A robot's cargo deck is a 2 mm steel sheet that rests on the top edges of two hull walls, 684 mm apart inside, and on cross beams 703 mm apart. Between the beams it needs a stiffener underneath that can take 800 N at the middle of the width, and that lowers into the hull and lifts out again with the deck. Forty are needed a year, for outdoor use.

Because it travels with the deck, the stiffener is welded to the sheet and not to the hull. It is 674 mm long, which leaves 5 mm to each wall when the deck is lowered. The sheet bridges that short gap and hands the load to the wall's edge.

With 800 N at mid-span the moment is 800 × 684 / 4 = 137 N m. A 40 × 40 × 2 mm square tube in S235 has a section modulus near 3,470 mm³, so the stress is about 40 MPa and the sag about 0.4 mm.

The flat top gives a long seat for short welds. Steel welds directly to the steel deck and is coated with it. The piece is one square saw cut at each end, with no holes to drill.

The model, in build123d:

```python
"""Deck rib."""

from build123d import *

SHEET = 2
HULL_T = 3
TUBE, TUBE_WALL, TUBE_R = 40, 3, 4
HULL_Y = 345
INNER_Y = HULL_Y - HULL_T
CUT = Mode.SUBTRACT


def along(y):
    """Sketch axes x and z; it faces -y."""
    return Plane.XZ.offset(-y)


def pad(plane, width, height, depth, spots=((0, 0),), r=0, mode=Mode.ADD):
    with BuildSketch(plane) as sketch:
        with Locations(*spots):
            if 2 * r == height:
                SlotOverall(width, height)
            elif r:
                RectangleRounded(width, height, r)
            else:
                Rectangle(width, height)
    extrude(sketch.sketch, depth, dir=plane.z_dir, mode=mode)


def tube(plane, length, width=TUBE, height=TUBE, wall=TUBE_WALL, r=TUBE_R):
    """Rectangular tube, centred on the plane."""
    pad(plane.offset(-length / 2), width, height, length, r=r)
    pad(plane.offset(-length / 2), width - 2 * wall, height - 2 * wall, length, r=r - wall, mode=CUT)


with BuildPart() as rib:
    tube(along(0), 2 * INNER_Y - 10, wall=SHEET)

result = rib.part
```
